Please design the mount for the gearmotor that swings a 1.5 m guide arm. Take the arm's pivot axis, which is horizontal, as datum. A vertical post stands to one side, with its near face 89.9 mm from the axis. That face is 50.8 mm wide, and the gearbox's mounting face has to lie 24.8 mm from its inner edge. The gearbox takes four M8 x 20 screws, 134 mm apart horizontally and 70 mm vertically, through a 10 mm flange. Its hollow shaft is 45 mm across and turns with its end flush with the mounting face; the arm's shaft, which goes into it, has a 31 mm collar. The arm's hub turns on the inner side, and its end is 15 mm from the mounting face. The drive weighs 12 kg and gives 160 Nm at its peak. 24 a year.

The hub leaves less than 15 mm for the mount, so it is a single flat plate, laser-cut from S235 and welded by its edge to the post's face. At 12.7 mm thick it clears the turning hub by 2.3 mm. It is also thick enough for threads: the screws reach 10 mm past the flange and end inside the plate, so nothing sticks out toward the arm.

It is 175 mm long and 96 mm high, leaving 13 mm above and below the screw centres and 18 mm at the free end. The motor's torque and the drive's weight bend it in its own plane, where it is stiffest. Together they make about 170 Nm on 96 x 12.7 mm, or 9 MPa. The bore is 50 mm, which leaves 2.5 mm all round the 45 mm hollow shaft. A 36 mm bore would let the 31 mm collar through, but the end of the hollow shaft would rub on the plate as it turns, in a ring 4.5 mm wide. The free corners are rounded to 10 mm.

CAD program (CadQuery, mm):

```python
"""Motor plate."""

import cadquery as cq

T13 = 12.7
PIVOT_BOX = (76.2, 50.8, 3.175, 5)


def grid(dx, dy, x=0, y=0):
    """The four corners of a rectangle about (x, y)."""
    return [(x + i * dx / 2, y + j * dy / 2) for i in (-1, 1) for j in (-1, 1)]


SMALL_GEAR = dict(side=110, deep=120, wide=156, flange=10, bore=25, motor=139, offset=72, holes=grid(70, 134), bolt=8, cover=64)
POST_X = 128
PIVOT_PLATE_X = -85
PIVOT_PLATE_H = 96

plate = (
    cq.Workplane("XY", origin=(PIVOT_PLATE_X, 0, 0))
    .box(POST_X - PIVOT_BOX[0] / 2 - PIVOT_PLATE_X, PIVOT_PLATE_H, T13, centered=(False, True, False))
    .edges("|Z and <X")
    .fillet(10)
    .faces(">Z")
    .workplane(origin=(0, 0, T13))
    .hole(50)  # clears the end of the gearbox's hollow shaft, which turns
    .faces(">Z")
    .workplane(origin=(0, 0, T13))
    .pushPoints([(y, x) for x, y in SMALL_GEAR["holes"]])
    .hole(8)
)

result = plate
```
